Across the middle joint of each finger of a powered glove, a bare steel strip 6 mm wide spans a 16 mm gap between two rigid segments and would rub or pinch the skin as the joint bends from 0 to 70 degrees, so a soft cover is needed under it, 200 a year. It is fixed to the flat undersides of both segments, where finger straps pass up beside the segment's flanks, 4 mm each side of the centreline, starting 1.5 mm from the gap. Pairs of 1 mm pins, 2.65 mm each side of the centreline, stand 10.5 mm behind the gap and 5 mm ahead of it, and must be driven out with a punch while the cover stays on.

Skin contact and a joint that bends 70 degrees call for something soft that breathes, so this is 1.5 mm spacer fabric, cut to shape and bonded at both ends.

Over the gap it is 11 mm wide, 2.5 mm more than the steel strip on each side. That full width runs on for 1.5 mm under each segment and then stops, because the straps begin there. From there on it is a tongue 7.6 mm wide, 0.2 mm inside the straps' way on each side. The tongue reaches 14 mm back from the gap and 8 mm forward, which gives the bond its area.

Both tongues cross a pair of pins. Each pin gets a 2 mm way that is open to the tongue's edge, enough for pin and punch, so the steel can be changed without peeling the fabric off. The tongue is still 3.3 mm wide between the two.

The model, in OpenSCAD:

```openscad
/*
PIP liner: the cover under a finger's middle joint, drawn bent by 33 degrees, as in the half-closed hand.

The origin is the middle of its rear end, halfway through the fabric and 14 mm behind the gap. From there x runs toward the fingertip; the upper face is bonded to the segments.
The steel strip that it covers is the bottom one of three layers of blades.
*/

$fn = 96;

SIDES = [-1, 1];  // thumb side, little-finger side
PLAY = 0.15;  // a side, between printed pieces
DRIVE_W = 4;
BOTTOM_Z = 0.9;
PIN_D = 1;
SOFT_PUNCH_D = 2;
PIN_Y = (DRIVE_W + PIN_D) / 2 + PLAY;
KEEPER_POST = 1.5;
GAP = 16;
POSE = 33;
MOUTH = 4;  // length of the mouths at the gap
STOP_PIN = 10.5;  // the pins behind the gap
ROOT_PIN = 5;  // and before it
PROXIMAL_STRAP_X = 15;  // behind the segment's front end
LINER_T = 1.5;
LINER_W = 11;
TONGUE_W = 7.6;
MEDIAL_LAP = 8;

before = PROXIMAL_STRAP_X - 1;  // flat before the joint
after = MEDIAL_LAP;  // flat after it
radius = (GAP + 2 * MOUTH) * 180 / (PI * POSE) - LINER_T / 2 - BOTTOM_Z
    - MOUTH / tan(POSE / 2);

// One face of the strip in side view, from its rear end to its front end
function edge_points(side) =
    let (r = radius + side * LINER_T / 2)
    concat(
        [[0, side * LINER_T / 2]],
        [for (a = [0:0.5:POSE]) [before + r * sin(a), r * cos(a) - radius]],
        [[before + r * sin(POSE) + after * cos(POSE),
          r * cos(POSE) - radius - after * sin(POSE)]]
    );

module side_view() {
    upper = edge_points(1);
    lower = edge_points(-1);
    polygon(concat(lower, [for (i = [len(upper) - 1:-1:0]) upper[i]]));
}

module to_end() {
    translate([before, 0, -radius])
        rotate([0, POSE, 0])
            translate([after, 0, radius])
                children();
}

// What is cut out of a liner at one end: the sides of a tongue, and a way for each pin that it would cover.
module liner_cut(flat, x) {
    linear_extrude(2 * PIN_D, center = true)
        for (side = SIDES) {
            translate([x, side * PIN_Y])
                circle(d = SOFT_PUNCH_D);
            translate([0, side * LINER_W / 2]) {
                square([2 * (flat - KEEPER_POST), LINER_W - TONGUE_W], center = true);
                translate([x, 0])
                    square([SOFT_PUNCH_D, LINER_W - 2 * PIN_Y], center = true);
            }
        }
}

difference() {
    rotate([90, 0, 0])
        linear_extrude(LINER_W, center = true)
            side_view();
    liner_cut(before, before - STOP_PIN);
    to_end()
        liner_cut(after, ROOT_PIN - after);
}
```
